The pilot reads the drone's status from a lamp in its tail. Design the window that the lamp shines through.

Work from the inner face of the tail wall, at the seam between upper and lower shell. The wall is 1.6 mm thick. The opening is 21.4 mm wide, or 22 at the seam, and 14.4 high with 2 mm corners, half of it in each shell. The upper shell lifts straight off for service, and the lens has to stay behind with the lower one.

A circuit board, 46 × 14 × 1.6 mm, goes on the lens's back and is held with it. Two small diodes near its middle face outward. It can have holes where you want them.

Sun and rain reach the outside. The shells shed rain but aren't sealed, so the board is varnished. Only 300 a year are needed, and we don't want to pay for another mould.

No mould means milling, and polycarbonate mills well and passes light. Plain polycarbonate yellows and turns brittle in the sun, so order a grade that is UV-stabilised all through: milling would take the skin off a sheet that is only coated. The window is 21 × 13.9 mm, so it has 0.2 to 0.5 mm round it in the opening, and stands 1.2 mm proud of the wall. That gap isn't sealed, and the board's varnish has to bear the rain that gets in.

What holds it lies below the seam. A flange 46 mm wide and 3.5 mm thick stops 0.5 mm under the seam line, so the upper shell lifts off past the window and touches no fixing. Two M2 screws, 39 mm apart, go through lower shell, flange and board together.

The back is hollowed 4.5 mm deep to make room for the diodes. That leaves a front 1.8 mm thick and side walls of 1.6 mm. The pocket's corners have a 2 mm radius, which an ordinary small cutter can reach. The board closes the pocket from behind.

CAD program (FreeCAD, mm):

```python
"""Lamp lens. z = 0 is the inside of the tail wall; the lamp board lies on its back."""

import FreeCAD as App
import Part
from FreeCAD import Vector

CLEAR = {2: 2.4, 2.5: 2.9, 3: 3.4}            # clearance holes
WALL = 1.6
WINDOW_W, WINDOW_H, LAMP_SCREW_X, LAMP_SCREW_Z = 21, 14, 19.5, -4
LENS_PROUD, LENS_T, LAMP_BOARD = 1.2, 3.5, (46, 14)


def oblong(x0, x1, y0, y1, r, z, height):
    box = Part.makeBox(x1 - x0, y1 - y0, height, Vector(x0, y0, z))
    return box.makeFillet(r, [e for e in box.Edges if e.BoundBox.ZLength > height / 2])


LAMP_HOLES = [(-LAMP_SCREW_X, LAMP_SCREW_Z), (LAMP_SCREW_X, LAMP_SCREW_Z)]

w, h = WINDOW_W / 2, WINDOW_H / 2
lens = oblong(-LAMP_BOARD[0] / 2, LAMP_BOARD[0] / 2, -h - 1, -0.5, 2, -LENS_T, LENS_T)
lens = lens.fuse(oblong(-w, w, -h, h - 0.1, 2.2, -LENS_T, LENS_T + WALL + LENS_PROUD)).removeSplitter()
lens = lens.cut(oblong(1.6 - w, w - 1.6, 1.6 - h, h - 1.7, 2, -LENS_T, LENS_T + 1))
for x, y in LAMP_HOLES:
    lens = lens.cut(Part.makeCylinder(CLEAR[2] / 2, LENS_T, Vector(x, y, -LENS_T)))

result = lens
Part.show(result)
```
